Between a toy-sized robot's forearm and its hand sits a block that sets the hand beside the arm's axis. The same part is wanted for both arms, 4,000 a year in all.

Measure x down the arm from the forearm bracket's end face, y outward and z forward (backward on the right arm), from the arm's axis.

- The bracket's end is 1 mm sheet. 2 mm tapping screws come through it at y ±5.5, z 0, and reach 3.9 mm past its face. It has two 1.8 mm locating holes, at (y 6, z 4) and (y -6, z -4).
- The hand is a flat plate, 20 wide, that lies at y 7.5. Two 2 mm tapping screws come through it at x 11 and 20, reaching 4.2 mm in.
- The hand's thumb begins at x 27.5.
- The elbow axis is 35 mm before the bracket's face and stalls at 0.98 N m. The hand may be blocked at x 47.5.
- The robot falls on its arms.

A blocked hand pushes with 980 / 82.5 = 11.9 N, which makes 11.9 x 47.5 = 565 N mm at the bracket. Prying over the block's far edge, that pulls one screw with 565 / 13 = 43 N. Over 3.9 mm of thread it shears the plastic at about 2 MPa, so ABS will do.

The block is 27 x 15 x 20 mm. Solid, it would sink and cool slowly, so it is a shell, open on the side toward the body. The walls are 1.5 mm, but the end at the bracket is 4 mm thick to hold its screws. Two bosses behind the closed face give the hand's screws 5.5 mm of depth.

Two 1.75 mm pegs on the seat enter the bracket's holes and keep the hand from twisting. They match after half a turn about the arm's axis, so one block suits both arms. The mould opens across the arm, and one slide forms the seat with its pilots.

The model, in CadQuery:

```python
"""Wrist block."""

import math
import cadquery as cq

CORNER = 1.5
PILOT = 1.6
WALL, DRAFT = 1.5, 1
PEG_HOLE, PEG_PLAY, PEG_H, PEG_LEAD = 1.8, 0.05, 1, 0.3
PEGS = [(k * 6, k * 4) for k in (1, -1)]
CROSSED_PEGS = [(v, u) for u, v in PEGS]  # as (z, y), the order in which the ZY plane takes them
YOKE_HOLE = 5.5  # the seat's two pilots, from the arm's axis
WRIST_L, WRIST_W, WRIST_D, WRIST_TOP = 27, 15, 20, 4
HAND_SCREWS = (11, 20)


def tan(degrees):
    return math.tan(math.radians(degrees))


def section(less):
    """The block's outline, with round corners at its far end."""
    half, end = WRIST_D / 2 - less, WRIST_L - less
    return (
        cq.Sketch()
        .polygon([(0, -half), (end, -half), (end, half), (0, half), (0, -half)])
        .vertices(">X")
        .fillet(CORNER)
    )


def pegs(seat, points):
    """Two pegs with a lead-in, standing on this plane."""
    return (
        cq.Workplane(seat)
        .pushPoints(points)
        .circle((PEG_HOLE - PEG_PLAY) / 2)
        .extrude(PEG_H)
        .faces("<X")
        .edges()
        .chamfer(PEG_LEAD)
    )


def wrist_waist():
    """The notch in the block's open side."""
    y = -WRIST_W / 2
    return (
        cq.Workplane("XY")
        .polyline([(7, y - 1), (10, y + 3), (WRIST_L - 9, y + 3), (WRIST_L - 6, y - 1)])
        .close()
        .extrude(2 * WRIST_D, both=True)
    )


closed = WRIST_W / 2  # y of the side that carries the hand
taper = WRIST_W * tan(DRAFT)
block = (
    cq.Workplane("XZ", origin=(0, closed, 0))
    .placeSketch(section(taper), section(0).moved(cq.Location(cq.Vector(0, 0, WRIST_W))))
    .loft()
)

pocket_l = WRIST_L - WRIST_TOP - WALL
pocket = (
    cq.Workplane("ZX", origin=(WRIST_TOP + pocket_l / 2, -WRIST_W / 2, 0))
    .placeSketch(cq.Sketch().rect(WRIST_D - 2 * WALL, pocket_l).vertices().fillet(1))
    .extrude(WRIST_W - WALL, taper=DRAFT)
)
block = block.cut(pocket).cut(wrist_waist())

# bosses for the hand's screws
bosses = (
    cq.Workplane("XZ", origin=(0, closed - WALL, 0))
    .pushPoints([(x, 0) for x in HAND_SCREWS])
    .circle(2.1)
    .extrude(4, taper=DRAFT)
)
block = (
    block.union(bosses)
    .copyWorkplane(cq.Workplane("ZX", origin=(0, closed, 0)))
    .pushPoints([(0, x) for x in HAND_SCREWS])
    .hole(PILOT)
)
block = (
    block.copyWorkplane(cq.Workplane("ZY"))
    .pushPoints([(0, -YOKE_HOLE), (0, YOKE_HOLE)])
    .hole(PILOT, WRIST_TOP + 0.5)
)

result = block.union(pegs("ZY", CROSSED_PEGS))
```
